Of three shafts that run one inside another through a robot's forearm, this one carries 42 N m at up to 2,050 rpm from a gear at the elbow to the wrist, which is plugged on and pulled off endwise in service. With the front face of its 30 x 42 x 7 bearing as datum, the gear, bored 28 with a key 6 wide and 16 long, sits from −32 to −7.5, and another gear turns behind −40; at the far end the wrist's socket has an involute spline of module 1 with 27 teeth and a pressure angle of 20°, from 612 to 637. A 17 mm shaft turns inside it and a 38 mm bore turns round it, and the yearly number is 300.

Between a 17 mm shaft and a 38 mm bore there is room for a tube of 35 by 19, which leaves 1.5 mm outside and 1 mm inside. Over some 630 mm between bearing and spline it would whirl near 12,000 rpm, far above 2,050.

I start from bright 42CrMo4 tube, so only the ends are turned. Toward the gear the shaft steps down to 30 for the bearing and 28 for the gear, which is held between a step and a circlip; it ends at −37, clear of the gear behind.

The far end carries a hobbed spline, 22 long and 29 across its tips, so the wrist simply slides on. Before it lies a neck of 24.2, just under the teeth's root, where the hob runs out. At 42 N m it sees about 24 MPa, and the 1.5 mm of wall left under the gear's keyway about 33, which is light for this steel. The seats are ground. The neck is 12 long, so the hob may be 32 across at most: at full depth it lies 5.25 below the tube's surface and reaches √(16² − 10.75²) = 11.9 past the teeth. One of 50 would reach 15.3 and notch the tube's shoulder.

The part in FreeCAD (millimetres):

```python
"""Middle shaft. z runs toward the wrist from the wrist motors' flanges; the bearing's front face, the brief's datum, is at z = 82."""

import FreeCAD as App
import Part
from FreeCAD import Vector
from math import acos, cos, degrees, pi, radians, sin, tan


def polar(r, angle, z=0):
    return Vector(r * cos(radians(angle)), r * sin(radians(angle)), z)


FOREARM_LENGTH = 1030
BACKLASH = 0.08  # off the thickness of each of the spline's teeth
ELBOW_FRONT = 237
CASE_DEPTH = 136
MOTOR_X = ELBOW_FRONT - CASE_DEPTH  # the wrist motors' flanges; places along the wrist's shafts count from here
J5_WHEEL_Z0 = 50  # where the wheel's teeth begin
WRIST_X = FOREARM_LENGTH - MOTOR_X  # the centre, counted from the motors


def tooth_flank(module, teeth, heights):
    """Radius and half angle of an involute tooth, at heights in modules above the pitch circle."""
    pitch = module * teeth / 2
    base, involute = pitch * cos(radians(20)), lambda a: tan(a) - a
    half = (pi * module / 2 - BACKLASH) / 2 / pitch + involute(radians(20))
    return [(r, degrees(half - involute(acos(min(1, base / r))))) for r in (pitch + h * module for h in heights)]


def gear_outline(module, teeth, z):
    (low, a0), (mid, a1), (tip, a2) = tooth_flank(module, teeth, (-0.85, 0.1, 1.1))
    root, edges = module * teeth / 2 - 1.25 * module, []
    foot, step = a0 + degrees(0.24 * module / root), 360 / teeth
    for a in (step * k for k in range(teeth)):
        edges += [
            Part.LineSegment(polar(root, a - foot, z), polar(low, a - a0, z)).toShape(),
            Part.Arc(polar(low, a - a0, z), polar(mid, a - a1, z), polar(tip, a - a2, z)).toShape(),
            Part.LineSegment(polar(tip, a - a2, z), polar(tip, a + a2, z)).toShape(),
            Part.Arc(polar(tip, a + a2, z), polar(mid, a + a1, z), polar(low, a + a0, z)).toShape(),
            Part.LineSegment(polar(low, a + a0, z), polar(root, a + foot, z)).toShape(),
            Part.LineSegment(polar(root, a + foot, z), polar(root, a + step - foot, z)).toShape(),
        ]
    return Part.Wire(edges)


MIDDLE_BEARING = (30, 42, 7)
MIDDLE_BORE = 19
OUTER_END = 70
MIDDLE_END = 45
MIDDLE_Z = OUTER_END + 5  # the middle shaft's bearing lies in the outer shaft, between a shoulder and a snap ring
MIDDLE_SHOULDER = MIDDLE_Z + MIDDLE_BEARING[2]
HUB_END = -237
SPINDLE_END = -210
SPLINE_MODULE, SPLINE_TEETH = 1, 27
SPLINE_Z0, SPLINE_Z1 = WRIST_X + HUB_END + 2, WRIST_X + SPINDLE_END - 3
SPLINE_TIP = SPLINE_MODULE * SPLINE_TEETH / 2 + SPLINE_MODULE
RUN_OUT = 12
END_PLAY = 0.5
J5_HUB = MIDDLE_Z - END_PLAY  # backs the bearing between the middle and outer shafts
KEY_WIDTH, KEY_LENGTH, KEY_SUNK = 6, 16, 3
KEY_Z0 = J5_WHEEL_Z0 + 1
MIDDLE_CLIP = (26.6, J5_WHEEL_Z0 - 1.6, 1.6)  # diameter, from, width
MIDDLE_NECK = SPLINE_Z0 - RUN_OUT
NECK_DIAMETER = 24.2
CHAMFER = 0.5

# The turned shaft as radius and z, with its grooves and a lead-in on every edge that stands out
clip_d, clip_z, clip_width = MIDDLE_CLIP
bore = MIDDLE_BORE / 2
profile = [
    (14 - CHAMFER, MIDDLE_END),
    (14, MIDDLE_END + CHAMFER),
    (14, clip_z),
    (clip_d / 2, clip_z),
    (clip_d / 2, clip_z + clip_width),
    (14, clip_z + clip_width),
    (14, J5_HUB),
    (15 - 0.3, J5_HUB),
    (15, J5_HUB + 0.3),
    (15, MIDDLE_SHOULDER),
    (17.5 - CHAMFER, MIDDLE_SHOULDER),
    (17.5, MIDDLE_SHOULDER + CHAMFER),
    (17.5, MIDDLE_NECK - CHAMFER),
    (17.5 - CHAMFER, MIDDLE_NECK),
    (NECK_DIAMETER / 2, MIDDLE_NECK),
    (NECK_DIAMETER / 2, SPLINE_Z0),
    (SPLINE_TIP, SPLINE_Z0),
    (SPLINE_TIP, SPLINE_Z1 - CHAMFER),
    (SPLINE_TIP - CHAMFER, SPLINE_Z1),
    (bore + CHAMFER, SPLINE_Z1),
    (bore, SPLINE_Z1 - CHAMFER),
    (bore, MIDDLE_END + CHAMFER),
    (bore + CHAMFER, MIDDLE_END),
]
points = [Vector(r, 0, z) for r, z in profile]
shaft = Part.Face(Part.makePolygon(points + points[:1])).revolve(Vector(0, 0, 0), Vector(0, 0, 1), 360)

# The gaps between the spline's teeth
spline_length = SPLINE_Z1 - SPLINE_Z0
teeth = Part.Face(gear_outline(SPLINE_MODULE, SPLINE_TEETH, SPLINE_Z0)).extrude(Vector(0, 0, spline_length))
gaps = Part.makeCylinder(SPLINE_TIP + 2, spline_length, Vector(0, 0, SPLINE_Z0)).cut(teeth)
shaft = shaft.cut(gaps)

# A parallel key on the +x side of the shaft
x, r = 14 - KEY_SUNK, KEY_WIDTH / 2
low, high = KEY_Z0 + r, KEY_Z0 + KEY_LENGTH - r
key_shape = Part.Wire([
    Part.LineSegment(Vector(x, r, low), Vector(x, r, high)).toShape(),
    Part.Arc(Vector(x, r, high), Vector(x, 0, high + r), Vector(x, -r, high)).toShape(),
    Part.LineSegment(Vector(x, -r, high), Vector(x, -r, low)).toShape(),
    Part.Arc(Vector(x, -r, low), Vector(x, 0, low - r), Vector(x, r, low)).toShape(),
])
shaft = shaft.cut(Part.Face(key_shape).extrude(Vector(KEY_SUNK + 1, 0, 0)))

result = shaft.removeSplitter()
Part.show(result)
```
